A drone's arms carry signal lamps that the pilot must see from the ground. This part lets their light out through the underside of an arm.

- Datum: the motor's axis on the hull's level seam; distances run along the arm.
- Opening in the 1.8 mm plastic wall: from 71.7 to 101.3 mm, with round ends 12.6 and 13.6 mm wide, measured 2 mm below the seam. It narrows by 1° a side toward the outside.
- The arm's underside is curved. It lies 11.5 mm below the seam at 72 mm and about 15.6 mm at 101 mm.
- Two lamps shine down from a board at the seam, at 79 and 94 mm.
- The outside must continue the arm's surface. The part must not fall out in flight.
- Dry outdoor use, sunlight, stones thrown up at landing.
- 36,000 a year.

Light and flying stones together call for clear polycarbonate, and the curved face for a mould.

The lens follows the arm's own surface, so it stands flush. It has the opening's outline and taper with 0.2 mm of air all round. Inside, a flange lies against the wall and reaches about 1.4 mm past the opening all round. It is 1.2 mm thick, with 0.15 mm left for adhesive. Since the flange can't pass the opening, the window can't drop out even if the bond fails.

The inner face follows the same curve, 3.15 mm above the outer one, so the lens has an even thickness under both lamps.

The model, in build123d:

```python
"""Lower window."""

import math
from bisect import bisect
from functools import cache
from itertools import accumulate
from build123d import *

DRAFT, BOSS_DRAFT = 1, 0.7
SMALL_PILOT = 1.8
SMALL_BOSS = 4.6
WALL = 1.8
NECK = 37  # from the motor's axis to the collar's seam
TIP_ROWS = [(0, 24.5, 10.5, 8), (10, 22.5, 9.6, 7.9), (19, 17.5, 8.4, 7.4), (28, 13.7, 8, 6.7), (38, 12.5, 8.3, 6.6), (72, 14.3, 11.3, 11.5),
            (90, 15.4, 12.6, 14.1), (103, 16.2, 13.4, 15.9)]
ROOT_ROWS = {"front": [(123, 20, 13.9, 20), (145, 25, 14.2, 25), (165, 25, 13.6, 27), (190, 19, 11, 25)],
             "side": [(130, 18, 14.6, 19.3), (165, 19.5, 16.2, 22), (200, 20.5, 17, 24), (245, 14, 12, 20)],
             "rear": [(130, 18, 14.6, 19.3), (165, 21, 15.4, 23), (200, 22, 15.4, 26), (250, 16, 11, 22)]}
FULLNESS = {1: 2.1, -1: 3}  # of the arms' upper and lower sections: 2 is an ellipse
WINDOWS = {"long": (1, 47, 115, 12, 15), "short": (1, 47, 100, 12, 15), "under": (-1, 72, 101, 12, 13)}
WINDOW_ARM = {"long": "side", "short": "front", "under": "side"}
WINDOW_FLANGE, WINDOW_LIP, WINDOW_BOND, WINDOW_PLAY = 1.6, 1.2, 0.15, 0.1
COLLAR_SCREWS = [(23, 7), (23, -7)]
COLLAR_BORE = 36.6


def even(rows, count, span):
    """Rows at even steps, on curves that pass through the given ones and never overshoot; the first span columns measure the steps."""
    steps = [math.hypot(b[0] - a[0], max(abs(v - u) for u, v in zip(a[1:span], b[1:span]))) for a, b in zip(rows, rows[1:])]
    rates = [[(v - u) / h for u, v in zip(a, b)] for a, b, h in zip(rows, rows[1:], steps)]
    slopes = [rates[0], *([2 * p * q / (p + q) if p * q > 0 else 0 for p, q in zip(a, b)] for a, b in zip(rates, rates[1:])), rates[-1]]
    out = []
    for i in range(count):
        s, k = i * sum(steps) / (count - 1), 0
        while k < len(steps) - 1 and s > steps[k]:
            s, k = s - steps[k], k + 1
        t, h = s / steps[k], steps[k]
        out.append([(1 + 2 * t) * (1 - t) ** 2 * a + t * (1 - t) ** 2 * h * p + t * t * (3 - 2 * t) * b + t * t * (t - 1) * h * q
                    for a, b, p, q in zip(rows[k], rows[k + 1], slopes[k], slopes[k + 1])])
    return out


def arch(x, half, high, power, lean):
    """Half a superellipse across X, leaning in from the seam for draft, and carried one step past the seam."""
    turns = [k * math.pi / 400 for k in range(401)]
    rise = [abs(math.sin(t)) ** (2 / power) if 0 < k < 400 else 0 for k, t in enumerate(turns)]
    fine = [Vector(x, (half - lean * r) * math.copysign(abs(math.cos(t)) ** (2 / power), math.cos(t)), high * r) for t, r in zip(turns, rise)]
    run = [0, *accumulate((b - a).length for a, b in zip(fine, fine[1:]))]
    spots = [(bisect(run, s := run[-1] * k / 16) - 1, s) for k in range(1, 16)]
    points = [fine[0], *(fine[i] + (fine[i + 1] - fine[i]) * ((s - run[i]) / (run[i + 1] - run[i])) for i, s in spots), fine[-1]]
    up, down = (Vector(0, -lean, way * high).normalized() * (run[-1] / 16) for way in (1, -1))
    points = [points[0] - up, *points, points[-1] + down]
    curve = Edge.make_spline(points, [up, down], parameters=list(range(19)), scale=False)
    return Wire([curve, Edge.make_line(points[-1], points[0])])


@cache
def arm_rows(kind, side, wall):
    """The rows of an arm's upper (1) or lower (-1) half, with the round end of the pod; with a wall, those of the room inside."""
    power, column = FULLNESS[side], 2 if side > 0 else 3
    rows = [(r[0], r[1], r[column]) for r in TIP_ROWS + ROOT_ROWS[kind]]
    near = [(rows[max(k - 1, 0)], rows[min(k + 1, len(rows) - 1)]) for k in range(len(rows))]
    rows = [(r[0], r[1] - wall * math.hypot(1, (b[1] - a[1]) / (b[0] - a[0]) * bool(r[0])), r[2] - wall) for r, (a, b) in zip(rows, near)]
    _, radius, high = rows[0]
    ends = [math.sqrt(1 - f * f) for f in (0.12, 0.2, 0.3, 0.4, 0.5, 0.6, 0.7, 0.8, 0.87, 0.93, 0.98)]
    return even([(-radius * e, radius * math.sqrt(1 - e * e), high * (1 - e ** power) ** (1 / power)) for e in ends] + rows, 44, 3)


@cache
def arm_body(kind, side, wall=0):
    return Solid.make_loft([arch(x, half, side * high, FULLNESS[side], 0.06 * high) for x, half, high in arm_rows(kind, side, wall)])


def slab(x=(-500, 500), y=(-500, 500), z=(-500, 500)):
    """A box between limits."""
    return Solid.make_box(x[1] - x[0], y[1] - y[0], z[1] - z[0], Plane((x[0], y[0], z[0])))


def beyond(place, lean):
    """All that lies on the -X side of a face at that place, which leans toward +X as it leaves the seam."""
    rise = 60 * math.tan(math.radians(lean))
    outline = [(place, 0), (place + rise, 60), (place - 70, 60), (place - 70, -60), (place + rise, -60)]
    return Solid.extrude(Face(Wire.make_polygon([(x, -60, z) for x, z in outline])), (0, 120, 0))


def hollowed(outer, room):
    """The wall between a body and its room, both of which end on the same flat faces."""
    faces, inner = [], list(room.faces())
    for face in outer.faces():
        if face.geom_type == GeomType.PLANE:
            plane = Plane(face)
            open_ends = [f for f in inner if f.geom_type == GeomType.PLANE and f.normal_at().dot(plane.z_dir) > 0.99999
                         and abs(plane.to_local_coords(f.center()).Z) < 1e-4]
            inner = [f for f in inner if f not in open_ends]
            faces += face.cut(*open_ends).faces() if open_ends else [face]
        else:
            faces.append(face)
    return Solid(Shell(faces + inner))


X = Vector(1, 0, 0)
Z = Vector(0, 0, 1)


def post(start, way, d, length, draft=0.0):
    """A boss or a hole of diameter d at its start, which widens by the draft."""
    plane = Plane(start, z_dir=way)
    if not draft:
        return Solid.make_cylinder(d / 2, length, plane)
    return Solid.make_cone(d / 2, d / 2 + length * math.tan(math.radians(draft)), length, plane)


def pilot(start, way, d, length):
    """A cored hole for a screw, which narrows as it goes in."""
    return post(start, way, d + 0.05, length, -BOSS_DRAFT)


def level(z, way=1):
    """The level plane at a height, looking up or down, with X along x."""
    return Plane((0, 0, z), x_dir=X, z_dir=Z * way)


def window_opening(name, grow=0.0, draft=0.0):
    """A window's outline, drawn through the wall from the seam outward."""
    side, start, end, narrow, wide = WINDOWS[name]
    a, b, ra, rb = start + narrow / 2, end - wide / 2, narrow / 2 + grow, wide / 2 + grow
    sin = (rb - ra) / (b - a)
    cos = math.sqrt(1 - sin * sin)
    with BuildPart() as part:
        with BuildSketch(level(side * 2, side)):
            with BuildLine():
                outer = ThreePointArc((a - ra * sin, ra * cos), (a - ra, 0), (a - ra * sin, -ra * cos))
                inner = ThreePointArc((b - rb * sin, -rb * cos), (b + rb, 0), (b - rb * sin, rb * cos))
                Line(outer @ 1, inner @ 0)
                Line(inner @ 1, outer @ 0)
            make_face()
        extrude(amount=18, taper=draft)
    return part.part.solid()


@cache
def pod_top(wall=0):
    return arm_body("side", 1, wall).cut(slab(z=(-20, 0))).cut(Rot(0, 0, 180) * beyond(0.1 - NECK, DRAFT), slab(x=(NECK + 30, 300))).solid()


@cache
def collar_room():
    return pod_top(WALL).cut(*(post((s, y, -1), Z, SMALL_BOSS, 12, BOSS_DRAFT) for s, y in COLLAR_SCREWS)).solid()


def collar_bore():
    return post((0, 0, 1), Z, COLLAR_BORE, 12, DRAFT)


def collar_pilots():
    return [pilot((s, y, -1), Z, SMALL_PILOT, 6.6) for s, y in COLLAR_SCREWS]


def make_motor_collar():
    with BuildPart() as part:
        add(hollowed(pod_top(), collar_room()))
        add([collar_bore(), *collar_pilots()], mode=Mode.SUBTRACT)
    return part.part


def window_layer(name, depth, grow, draft=0.0):
    """What lies under the arm's skin from a depth on, within the window's outline."""
    return arm_body(WINDOW_ARM[name], WINDOWS[name][0], depth).intersect(window_opening(name, grow, draft)).solid()


def make_light_window(name):
    """A lens that stands flush in its opening, on a flange that is bonded to the inside of the wall."""
    with BuildPart() as part:
        add(window_layer(name, 0, WINDOW_PLAY, DRAFT))
        add(window_layer(name, WALL + WINDOW_BOND, WINDOW_FLANGE))
        add(window_layer(name, WALL + WINDOW_BOND + WINDOW_LIP, WINDOW_FLANGE + 2), mode=Mode.SUBTRACT)
    return part.part


collar, long_window, short_window, under_window = make_motor_collar(), *(make_light_window(name) for name in WINDOWS)

result = under_window
```
